- Keeps hoses off the metal edge where they leave a slot in the front of an aluminium post.
- Thirteen 7.5 mm hoses and five 6 mm cables slide over it whenever the arm moves.
- Datum: the middle of the post's flat front face, with z = 0 at shoulder height. The face is 100 mm wide with 8 mm corners.
- The slot is 70 mm wide. Its lower end is a half circle whose lowest point is at z = 46; it runs far up from there.
- Two ears stand out from the same face below the slot. Their inner faces are 34 mm apart, their outer faces 74 mm, and their tops are at z = 42.
- Sea water, no lubricant. The guide must be replaceable.
- 10 a year.

Hoses that slide under sea water need a smooth, soft edge that takes up little water and wants no grease, so the guide is acetal. An 8 mm sheet is laser-cut, with no tooling.

Its opening is a U, 66 mm wide with its lowest point at z = 48. That puts its edge 2 mm inside the slot's edge all round, so a hose touches plastic before metal. The U is open at the top, at z = 110. Square edges, as the laser leaves them, would chafe the hoses that bend over them. So a router then rounds the U's front edge to 3 mm and its back edge to 1 mm, which still leaves 1 mm of plastic inside the slot's edge at the post's face. The two corners where the U ends at the top are cut to 4 mm, so that both roundings run on round them, over the ends of the U's legs and down the guide's outer sides. They end at the two square corners just above the ears, which lie out of the hoses' way.

The best room for screws is between the ears. A tongue 32 mm wide reaches down there to z = 28, with 1 mm of play to each ear, and holds two 5.5 mm holes at z = 36. Above the ears the guide widens to 84 mm, which still lies on the flat of the post's face and leaves 9 mm of plastic beside the opening.

CAD program (CadQuery, mm):

```python
"""Slot guide, drawn flat: x runs across the post's face, y is the height that the brief calls z, and z runs out from the face."""

import cadquery as cq

WALL = 10
WIDTH = 100
INNER = WIDTH / 2 - WALL
MAIN_BUSH = dict(bore=30, d=34, length=16, flange_d=42, flange_t=2)  # ISO 3547, flanged and lined with PTFE: they run in sea water without grease
SHIM = 0.7
END_PLAY = 0.3
MAIN_THRUST = MAIN_BUSH["flange_t"] + SHIM + END_PLAY  # the gap between the links
POST_SLOT_W, POST_SLOT_Z = 70, (46, 695)
GUIDE, GUIDE_T, GUIDE_LIP = (84, 112), 8, 2  # of a like guide on the post's back; this one shares its width, thickness and lip
SLOT_GUIDE_Z, SLOT_GUIDE_SCREWS = (28, 110), [(-8, 36), (8, 36)]  # this guide's lower and upper end, and its screws
EAR_T, EAR_TOP = 20, 42
FRONT_ROUND, BACK_ROUND, LEG_ROUND = 3, 1, 4  # of the edges that the hoses slide over, by router, and of the corners at the legs' ends, which must be larger
CLEARANCE = {3: 3.4, 4: 4.5, 5: 5.5, 6: 6.6, 8: 9, 10: 11, 12: 13.5, 16: 17.5}

EAR_Y = INNER - MAIN_THRUST - EAR_T / 2

(low, high), side, tongue, r = SLOT_GUIDE_Z, GUIDE[0] / 2, EAR_Y - EAR_T / 2 - 1, POST_SLOT_W / 2 - GUIDE_LIP
shoulder = EAR_TOP + 1
slot_end = POST_SLOT_Z[0] + GUIDE_LIP

part = (
    cq.Workplane("XY")
    .moveTo(-tongue, low)
    .lineTo(tongue, low)
    .lineTo(tongue, shoulder)
    .lineTo(side, shoulder)
    .lineTo(side, high)
    .lineTo(r, high)
    .lineTo(r, slot_end + r)
    .threePointArc((0, slot_end), (-r, slot_end + r))
    .lineTo(-r, high)
    .lineTo(-side, high)
    .lineTo(-side, shoulder)
    .lineTo(-tongue, shoulder)
    .close()
    .extrude(GUIDE_T)
)
part = part.edges("|Z and <Y").fillet(4)
part = part.edges("|Z and >Y").fillet(LEG_ROUND)
part = (
    part.faces(">Z")
    .workplane(origin=(0, 0, GUIDE_T))
    .pushPoints(SLOT_GUIDE_SCREWS)
    .hole(CLEARANCE[5])
)

for face, rounding in ((">Z", FRONT_ROUND), ("<Z", BACK_ROUND)):  # from a face's longest edge it runs on round the U, over the legs' ends and down the sides, to the square corners
    part = part.faces(face).edges().sort(lambda e: e.Length())[-1].fillet(rounding)

result = part
```
